Flood coolant falls on a faceplate that turns at up to 250 rpm just above its bearing. We need 200 covers a year to close the gap between the fixed pot and the turning spindle. Heights are from the pot's rim, on the spindle's axis.

- Pot: outside Ø210, bore Ø184 with an O-ring at its mouth, twelve M4 threads on Ø200.
- Spindle Ø80, sealed by a bought lip seal 80 × 100 × 7 mm.
- Faceplate Ø150: its underside turns 9 mm above the rim and has a groove 3 mm deep, from Ø98 to Ø110.
- The bearing's turning ring, Ø130, lies 2 mm below the rim. The heads of its twelve M5 screws, on Ø92, stand 1 mm above the ring and turn with it.
- Chips and coolant jets must not reach the lip directly.
- It has to come off for service after years in coolant, without prising.

Jets would soon wear out a bare lip, so coolant first has to pass a labyrinth. A collar 4 wide and 3 high stands up into the faceplate's groove with 1 of air on every side.

- It is turned from a C45 ring: seal seat, collar and spigot are all round.
- The flange is Ø210 × 8. That leaves 1 under the faceplate and lets the M4 heads sink 4.3, below the surface.
- The seal is pressed into a Ø100 seat from above and rests on a floor 1 thick, bored Ø83 to clear the spindle. The floor ends level with the rim, 2 above the turning bearing and 1 above its screw heads.
- A spigot 4 long centres the ring in the Ø184 bore and closes the O-ring's groove.
- Four M5 threads between the screws take jacking screws, which push the ring off evenly.

The model, in CadQuery:

```python
"""Top ring. Z runs down the spindle's axis from the pot's rim, so flange and collar lie at negative Z."""

import cadquery as cq

CLEARANCE = 4.5  # M4
COUNTERBORE = (7.5, 4.3)
FIT = 0.02  # off the radius of a spigot; coated and sliding ones lose more
BREAK = 0.5

POT_R = 105
TOP_RING_T, TOP_SPIGOT_R, TOP_SPIGOT_L = 8, 92, 4
COLLAR_W = 4
COLLAR_H = 3
SMALL_SEAL = (80, 100, 7)
TOP_BOLTS_PCD, TOP_BOLTS_COUNT = 200, 12
JACK_HOLES_M, JACK_HOLES_COUNT, JACK_HOLES_START = 5, 4, 45

TOP_SEAL_Z = SMALL_SEAL[2] - TOP_RING_T
COLLAR_R, COLLAR_Z = (SMALL_SEAL[1] / 2, SMALL_SEAL[1] / 2 + COLLAR_W), -TOP_RING_T - COLLAR_H
SPIGOT_R = (TOP_SPIGOT_R - 6, TOP_SPIGOT_R - FIT)

# Half section: (radius, z)
TOP_RING = [
    (COLLAR_R[0], COLLAR_Z + BREAK),
    (COLLAR_R[0] + BREAK, COLLAR_Z),
    (COLLAR_R[1] - BREAK, COLLAR_Z),
    (COLLAR_R[1], COLLAR_Z + BREAK),
    (COLLAR_R[1], -TOP_RING_T),
    (POT_R - BREAK, -TOP_RING_T),
    (POT_R, -TOP_RING_T + BREAK),
    (POT_R, -BREAK),
    (POT_R - BREAK, 0),
    (SPIGOT_R[1], 0),
    (SPIGOT_R[1], TOP_SPIGOT_L - BREAK),
    (SPIGOT_R[1] - BREAK, TOP_SPIGOT_L),
    (SPIGOT_R[0] + BREAK, TOP_SPIGOT_L),
    (SPIGOT_R[0], TOP_SPIGOT_L - BREAK),
    (SPIGOT_R[0], 0),
    (SMALL_SEAL[0] / 2 + 1.5, 0),
    (SMALL_SEAL[0] / 2 + 1.5, TOP_SEAL_Z),
    (SMALL_SEAL[1] / 2, TOP_SEAL_Z),
]

# The flange's underside, looking down
underside = cq.Workplane(cq.Plane(origin=(0, 0, -TOP_RING_T), xDir=(1, 0, 0), normal=(0, 0, -1)))

ring = cq.Workplane("XZ").polyline(TOP_RING).close().revolve(360, (0, 0), (0, 1))

# top ring screws
ring = (
    ring.copyWorkplane(underside)
    .polarArray(TOP_BOLTS_PCD / 2, 0, 360, TOP_BOLTS_COUNT)
    .cboreHole(CLEARANCE, *COUNTERBORE)
)

# jacking holes
result = (
    ring.copyWorkplane(underside)
    .polarArray(TOP_BOLTS_PCD / 2, JACK_HOLES_START, 360, JACK_HOLES_COUNT)
    .hole(JACK_HOLES_M)
)
```
